- Gives the smallest fingertip of a robot hand a soft, replaceable gripping surface.
- Datum: the last joint's axis, z toward the tip, pad at -y.
- Hard core inside, smooth and curved toward the pad: at z = 8.4, where its full section starts, it is 11.8 wide, y = -4.4 to 6.2; at z = 20, 10.6 wide, y = -5.7 to 3.2; it ends at z = 33.4, 6 wide, y = -7.7 to -3.9.
- A hard nail, 9 x 9 and 2.4 thick, stands on the core's back. Its tip is at y = -3.9, z = 37.7, and it leans 27° toward the pad. It must stay exposed.
- The joint's cheeks have a radius of 8, and the tip folds 107° toward the pad.
- Pulls on gripped objects must not strip it off. No glue.
- Width at most 18. One per hand, 200 a year.

A cap that must pass over a nail and then hold behind it has to stretch, so it is silicone, moulded round a mandrel shaped like the core. The cavity is 0.03 a side smaller than the core, for a snug fit.

The nail does the holding. A window of its outline goes through the cap's back; once the nail has snapped into it, a pull along the finger bears on the window's edge.

The wall is 2 mm at the sides; on the back it is 1.5 near the joint and grows to 1.8 by the nail. On the gripping part of the pad it is about 2.8, and at the very tip 3.4. The outside is 15.8 wide and follows the core's bend, ending at z = 36.8, so the nail's edge stands 0.9 beyond it.

Toward the joint the cap is cut back to 8.4 from the axis, with a bevel on the pad's side for full flexion.

The part in CadQuery (millimetres):

```python
"""Little finger distal skin."""

from math import cos, hypot, radians, sin
import cadquery as cq

TIGHT = 0.06  # interference of the stretched skin on its core, across
DISC = 8
SKIN = 6
ROWS = [(4, 7.9, -5, 7.7, 3.4), (8.5, 7.9, -6.4, 7.7, 3.4), (13, 7.7, -7.7, 7.1, 3.2), (17, 7.5, -7.9, 6.2, 3), (21, 7.3, -8.5, 4.7, 2.8), (25, 7.2, -10.1, 2.8, 2.6),
        (28.5, 7, -11.1, 1, 2.4), (31.8, 6.3, -11.2, -0.8, 2.3), (34.4, 5, -10.5, -2.4, 2.2), (36, 3.3, -9.3, -3.8, 2), (36.8, 1.3, -7.6, -5.3, 2)]
NAIL = (-3.9, 37.7, 27, 9, 9)
NAIL_T = 2.4


def polar(r, angle):
    return r * cos(radians(angle)), r * sin(radians(angle))


def ring_curve(points):
    edge = cq.Edge.makeSpline([cq.Vector(*p) for p in points], periodic=True, parameters=list(range(len(points) + 1)))
    return cq.Wire.assembleEdges([edge])


def even(rows, count):
    """Rows at even steps, on curves that pass through the given ones and never overshoot them."""
    steps = [hypot(b[0] - a[0], max(abs(v - u) for u, v in zip(a[1:5], b[1:5]))) for a, b in zip(rows, rows[1:])]
    rates = [[(v - u) / h for u, v in zip(a, b)] for a, b, h in zip(rows, rows[1:], steps)]
    slopes = [rates[0], *([2 * p * q / (p + q) if p * q > 0 else 0 for p, q in zip(a, b)] for a, b in zip(rates, rates[1:])), rates[-1]]
    for i in range(count):
        s, k = i * sum(steps) / (count - 1), 0
        while k < len(steps) - 1 and s > steps[k]:
            s, k = s - steps[k], k + 1
        t, h = s / steps[k], steps[k]
        yield [(1 + 2 * t) * (1 - t) ** 2 * a + t * (1 - t) ** 2 * h * p + t * t * (3 - 2 * t) * b + t * t * (t - 1) * h * q
               for a, b, p, q in zip(rows[k], rows[k + 1], slopes[k], slopes[k + 1])]


def sculpted(rows, steps=24, count=12):
    """A smooth solid through rows (z, left, right, front, back, fullness); fullness 2 is an ellipse, 5 nearly square."""
    sections = []
    for z, x0, x1, y0, y1, n in even(rows, count):
        ways = [polar(1, 90 + 360 * k / steps) for k in range(steps)]
        ways = [(u / s, v / s) for u, v in ways for s in [(abs(u) ** n + abs(v) ** n) ** (1 / n)]]
        sections.append(ring_curve([((x0 + x1 + u * (x1 - x0)) / 2, (y0 + y1 + v * (y1 - y0)) / 2, z) for u, v in ways]))
    return cq.Workplane(obj=cq.Solid.makeLoft(sections))


def joint_room():
    """What a skin leaves free round a joint: its disc, and a bevel on the pad's side that closes at full flexion."""
    bevel = [(-16, 21.5), (-DISC * 0.7, DISC * 0.95)]
    edge = [*bevel, (0, 0), (DISC / 2, SKIN), (16, SKIN), (16, -12), (-16, -12)]
    plane = cq.Workplane("YZ", origin=(-12, 0, 0))
    disc = plane.circle(DISC + 0.4).extrude(24)
    return plane.polyline(edge).close().extrude(24).union(disc)


def tip_body():
    return sculpted([(z, -half, half, front, back, n) for z, half, front, back, n in ROWS], count=20)


def tip_core(less=0):
    # The printed bone inside a fingertip
    wall = 2 + less / 2
    return sculpted([(z - 1, wall - half, half - wall, min(front + 2.8, -4.4) + less / 2, back + 0.5 - wall, n) for z, half, front, back, n in ROWS[:-2]])


def nail_room():
    y, z, tilt, width, length = NAIL
    return (
        cq.Workplane("XZ", origin=(0, 4, 0))
        .center(0, -length / 2)
        .rect(width, length)
        .extrude(4 + NAIL_T)
        .edges("|Y and >Z")
        .fillet(width * 0.48)
        .edges("|Y and <Z")
        .fillet(2.5)
        .rotate((0, 0, 0), (1, 0, 0), tilt)
        .translate((0, y, z))
    )


result = tip_body().cut(joint_room()).cut(tip_core(TIGHT)).cut(nail_room())
```
